A robot's hip and knee motors have their planetary gears nested inside the rotor. This part joins magnets, sun gear and bearings. It turns at up to 150 rad/s and passes 35.5 N m at the peak.

All z values run back from the drive's output face:

- Magnet ring: bore 102 mm, z = 29.5 to 56.5.
- Sun gear: module 0.8, 12 teeth, profile shift 0.3. From z = 33.5 to 45.4 its tips are turned down to 10.4 mm for your use. A 3.5 mm spindle passes through it.
- Two bearings, 20 mm bore: z = 47.5 to 51.5 and 57.5 to 61.5. A sensor ring of the same bore follows, to z = 63.1.
- Fixed parts to clear: a wall up to z = 25, a 95 mm ring gear up to z = 31, and a 40 mm bearing carrier from z = 47.5 back.
- Planet pin heads reach z = 32.1.

Yearly need: 400.

The joint feels this rotor's inertia multiplied by the square of the gear ratio, so the hub is a thin drum in 7075-T6. It is turned; the ring-shaped pocket is milled and the spline broached.

The drum is 2.5 mm thick under the magnets. It reaches forward to z = 27.5, over the end of the ring gear, with 1 mm of radial clearance. A collar 2 mm wide there stops the magnet ring, which is bonded on.

A 3.5 mm web joins drum and hub from z = 33.5, 1.4 mm behind the planet pin heads. Six 20 mm holes lighten it.

The sun's own teeth run on into a matching spline, so no key or separate coupling is needed. At the peak they press on the aluminium with 35.5 N m / 4.72 mm / 12 teeth / (0.96 × 11.1 mm) = 59 MPa. Behind the spline the bore opens to 15 mm, so the broach cuts only 12.5 mm. A 22 mm shoulder stops the first bearing.

CAD program (FreeCAD, mm):

```python
"""Rotor hub. A drum that reaches over the ring gear; the sun's teeth run on into its splined bore."""

import math

import FreeCAD as App
import Part
from FreeCAD import Vector

TIGHT = 0.03
ROTOR_BORE = 102
STACK_AT = 29.5
STACK_END = STACK_AT + 27
BOND = 0.04
MODULE = 0.8
SUN_TEETH = 12
BACKLASH = 0.06
SHIFT = 0.3  # of the sun's profile, against undercut; planets and ring have as much the other way
TEETH_AT = 15.4
SUN_L = 30
RING_OD = 95
HUB_WEB = (33.5, 37)


def cos(degrees):
    return math.cos(math.radians(degrees))


def sin(degrees):
    return math.sin(math.radians(degrees))


def polar(pcd, count):
    """Points on a circle; the first lies half a pitch from the first axis."""
    start = 180 / count
    return [(pcd / 2 * cos(start + 360 * k / count), pcd / 2 * sin(start + 360 * k / count)) for k in range(count)]


def turned(*corners):
    """Revolves a half section about z. Corners are (diameter, z) or (diameter, z, chamfer)."""
    places = [Vector(c[0] / 2, 0, c[1]) for c in corners]
    points = []
    for i, corner in enumerate(corners):
        p = places[i]
        if len(corner) == 3:
            for q in (places[i - 1], places[(i + 1) % len(places)]):
                points.append(p + (q - p).normalize() * corner[2])
        else:
            points.append(p)
    half = Part.Face(Part.makePolygon(points + [points[0]]))
    return half.revolve(Vector(0, 0, 0), Vector(0, 0, 1), 360)


def gear_outline(teeth, shift, thin, tip, root):
    """Involute teeth of 20 degrees, the first on the x axis; thin comes off each tooth's thickness."""
    pitch = MODULE * teeth / 2
    base, top, bottom = pitch * cos(20), pitch + (tip + shift) * MODULE, pitch - (root - shift) * MODULE
    thick = MODULE * (math.pi / 2 + 2 * shift * math.tan(math.radians(20))) - thin

    def flank(r, side, k):
        roll = math.acos(min(base / r, 1))
        half = thick / (2 * pitch) + math.tan(math.radians(20)) - math.radians(20) - math.tan(roll) + roll
        angle = 2 * math.pi * k / teeth + side * half
        return Vector(r * math.cos(angle), r * math.sin(angle), 0)

    middle = (base + top) / 2
    edges = []
    for k in range(teeth):
        edges += [
            Part.LineSegment(flank(bottom, -1, k), flank(base, -1, k)).toShape(),
            Part.Arc(flank(base, -1, k), flank(middle, -1, k), flank(top, -1, k)).toShape(),
            Part.LineSegment(flank(top, -1, k), flank(top, 1, k)).toShape(),
            Part.Arc(flank(top, 1, k), flank(middle, 1, k), flank(base, 1, k)).toShape(),
            Part.LineSegment(flank(base, 1, k), flank(bottom, 1, k)).toShape(),
            Part.LineSegment(flank(bottom, 1, k), flank(bottom, -1, (k + 1) % teeth)).toShape(),
        ]
    return Part.Face(Part.Wire(edges))


def sun_spline():
    return gear_outline(SUN_TEETH, SHIFT, BACKLASH + TIGHT, tip=0.3, root=1.0)


front, back = HUB_WEB
seat, inside, journal = ROTOR_BORE - BOND, RING_OD + 2, 20 + 0.01  # k5 in a 6704 bearing
start, collar, end, pilot = STACK_AT - 2, STACK_END - 9, STACK_END + 6.6, MODULE * (SUN_TEETH - 2)
spline_end = TEETH_AT + SUN_L + 0.6

hub = turned((pilot, front, 1), (inside, front), (inside, start), (seat + 2, start), (seat + 2, STACK_AT), (seat, STACK_AT), (seat, STACK_END, 0.3),
             (inside, STACK_END), (inside, back), (22, back), (22, collar), (journal, collar), (journal, end, 0.3), (15, end), (15, spline_end), (pilot, spline_end))
spline = sun_spline().extrude(Vector(0, 0, spline_end - front))
spline.translate(Vector(0, 0, front))
hub = hub.cut(spline)
for x, y in polar(62, 6):
    hub = hub.cut(Part.makeCylinder(20 / 2, back - front, Vector(x, y, front)))

result = hub
Part.show(result)
```
